A spray head hangs below a drone's rotor, and its 300 W electric motor needs a housing that carries it and takes its heat away. The sealed motor is 36 mm across and 56 mm long, with its 6 mm shaft pointing down and two M3 threads in its face, 25 mm apart. Heights are from the top of the plastic hood that is screwed on below. The hood's inlet boss, 13 mm across and 8 mm high, stands 31 mm from the axis. Above it a valve leaves a radius of 25 mm free. From 76 to 106 mm up, a cap on the hanging tube has a ring-shaped groove, 36.6 to 43.4 mm across, crossed by an M4 bolt at 92 mm. The bolt and the motor's two threads lie in one upright plane through the axis, square to the direction of the inlet boss. Spray and air wash over everything. We need 4,000 a year.

Heat decides the material: 6061 conducts it well, and the downwash cools the outside. A plain round cup is quick lathe work, and anodising protects it from the spray.

The bore is 37 mm, which leaves 0.5 mm round the motor for thermal paste. Outside, the body is 48 mm across, 1 mm short of the valve, so its wall is 5.5 mm thick and spreads the heat. The lowest 8 mm are turned down to 43 mm. At full diameter the body would pass the hood's inlet boss by only 0.5 mm; now it has 3 mm beside the boss. Only the edge of the step, which is level with the boss's top, still passes it by 0.5 mm; it clears, but no more than that.

The top 30 mm are also 43 mm across and enter the cap's groove. The shoulder below meets the cap's rim, and a 4.5 mm cross hole takes the bolt that the housing hangs from. The floor is 4 mm thick, with a 12 mm hole for the shaft and two 3.4 mm holes, so the same screws hold hood, housing and motor together.

The part in CadQuery (millimetres):

```python
"""Motor pot. Holds the atomizer's motor, which is bedded in thermal paste, and sheds its heat. The top of the hood is at z = -370."""

import cadquery as cq

CLEAR = {3: 3.4, 4: 4.5, 5: 5.5}
STALK_BOLT_Z = (-278, -104)
POT_D, POT_BORE, POT_NECK, POT_Z, POT_FLOOR, POT_FOOT = 48, 37, 43, (-370, -294, -264), 4, 8
SPRAY_SCREWS = [(0, -12.5), (0, 12.5)]

bottom, shoulder, top = POT_Z
pot = (
    cq.Workplane("XZ")
    .polyline([
        (6, bottom), (POT_NECK / 2, bottom), (POT_NECK / 2, bottom + POT_FOOT), (POT_D / 2, bottom + POT_FOOT),
        (POT_D / 2, shoulder), (POT_NECK / 2, shoulder), (POT_NECK / 2, top),
        (POT_BORE / 2, top), (POT_BORE / 2, bottom + POT_FLOOR), (6, bottom + POT_FLOOR),
    ])
    .close()
    .revolve(360, (0, 0), (0, 1))
)
spray_holes = (
    cq.Workplane("XY", origin=(0, 0, bottom))
    .pushPoints(SPRAY_SCREWS)
    .circle(CLEAR[3] / 2)
    .extrude(POT_FLOOR + 1)
)
stalk_hole = (
    cq.Workplane("XZ", origin=(0, 0, STALK_BOLT_Z[0]))
    .circle(CLEAR[4] / 2)
    .extrude(POT_D, both=True)
)

result = pot.cut(spray_holes).cut(stalk_hole)
```
